The left lifting arm of a firefighting robot is a box, 100 mm wide, and we need its two side walls. From the rear pivot, the front pivot lies 1,530 mm forward at the same height and 105 mm further outboard; on each wall's inboard face the corners of that shift, before rounding, lie at 1,010 and 1,160 mm. Both pivots have 80 mm round housings through the walls. A lift cylinder's 30 mm pin crosses 820 mm forward and 120 mm below, where a 10 mm cheek lies on each wall's outside. Two M8 bolts come through the cheek at 800 and 840 mm forward, 144 mm below, and need room for their tips. Each wall takes 28 kN from the pin and up to 4.7 kN m of bending just ahead of it. Sixty walls a year.

Bending sets the height. A wall 150 mm high and 8 mm thick has a section modulus of 8 × 150² / 6 = 30,000 mm³, so 4.7 kN m makes 157 MPa, under half of S355's yield.

The outboard shift is made by two bends of 35 degrees with 20 mm inside radius, so the wall runs through in one piece with no joint at the crank. Both walls shift by the same amount, and one part serves as inner and outer wall.

A lug grows out of the lower edge round the cylinder's pin, with radii of 15 and 60 mm where it joins. With the cheek the pin bears on 18 mm: 28,000 / (30 × 18) = 52 MPa.

The housings' holes are 80.3 mm, to slip over before welding. The pin's bore is finished in line after welding. A hole cut at the finished 30 mm would leave nothing to bore, so it is cut at 22 mm in the flat wall, which leaves 4 mm all round. Two 9 mm holes let the M8 bolts' tips, and the tap before them, run clear.

The part in CadQuery (millimetres):

```python
"""Left arm side."""

from math import atan2, tan
import cadquery as cq

SIDES = (1, -1)
CLEAR = {3: 3.2, 4: 4.5, 5: 5.5, 6: 6.6, 8: 9, 10: 11, 12: 13.5, 16: 17.5}  # clearance holes
BOSS_D = 80
WELD_PLAY = 0.3
RAM_KEEPER = dict(length=62, width=24, t=6, pitch=40, reach=14, slot=5)
LIFT_PIN_D = 30
BORE_STOCK = 8  # on the diameter, bored out in line after welding
ARM_L = 1530
ARM_H = 150
ARM_T = 8
ARM_BEND_R = 20
CRANK_FROM = 1010
CRANK_TO = 1160
CRANK_OUT = 105
LIFT_EYE = (-820, -120)
LUG = [(-965, -ARM_H / 2, 15), (-905, -200, 15), (-780, -180, 50), (-640, -ARM_H / 2, 60)]  # y, z, corner radius


def near(*point):
    return cq.selectors.NearestToPointSelector(point)


def side_holes(points, d):
    """Round cutters across the arm."""
    return cq.Workplane("YZ").pushPoints(points).circle(d / 2).extrude(2 * CRANK_OUT, both=True)


def keeper_holes(pin):
    """The two screws of the keeper that lies below the lift eye's pin."""
    drop = LIFT_PIN_D / 2 - RAM_KEEPER["slot"] + RAM_KEEPER["reach"]
    return [(pin[0] + s * RAM_KEEPER["pitch"] / 2, pin[1] - drop) for s in SIDES]


def cranked_sheet():
    """The folded sheet, seen from above, taller than the arm."""
    x = ARM_T / 2
    miter = ARM_T * tan(atan2(CRANK_OUT, CRANK_TO - CRANK_FROM) / 2)
    face = [(-x, ARM_H), (-x, -CRANK_FROM), (CRANK_OUT - x, -CRANK_TO), (CRANK_OUT - x, -ARM_L - ARM_H)]
    back = [(x, ARM_H), (x, miter - CRANK_FROM), (CRANK_OUT + x, miter - CRANK_TO), (CRANK_OUT + x, -ARM_L - ARM_H)]
    return (
        cq.Workplane("XY")
        .polyline([*face, *back[::-1]])
        .close()
        .extrude(2 * ARM_H, both=True)
        .edges(near(*back[1], 0) + near(*face[2], 0))
        .fillet(ARM_BEND_R)
        .edges(near(*face[1], 0) + near(*back[2], 0))
        .fillet(ARM_BEND_R + ARM_T)
    )


def make_left_arm_side():
    lug = (
        cq.Workplane("YZ")
        .polyline([(y, z) for y, z, _ in LUG] + [(LUG[-1][0], 0), (LUG[0][0], 0)])
        .close()
        .extrude(2 * CRANK_OUT, both=True)
    )
    side = (
        cq.Workplane("YZ")
        .center(-ARM_L / 2, 0)
        .slot2D(ARM_L + ARM_H, ARM_H)
        .extrude(2 * CRANK_OUT, both=True)
        .union(lug)
    )
    for y, z, radius in LUG:
        side = side.edges(near(0, y, z)).fillet(radius)

    return (
        side.cut(side_holes([(0, 0), (-ARM_L, 0)], BOSS_D + WELD_PLAY))
        .cut(side_holes([LIFT_EYE], LIFT_PIN_D - BORE_STOCK))
        .cut(side_holes(keeper_holes(LIFT_EYE), CLEAR[8]))  # room behind the cheek for the tap and the tips of the keeper's bolts
        .intersect(cranked_sheet())
    )


result = make_left_arm_side()
```
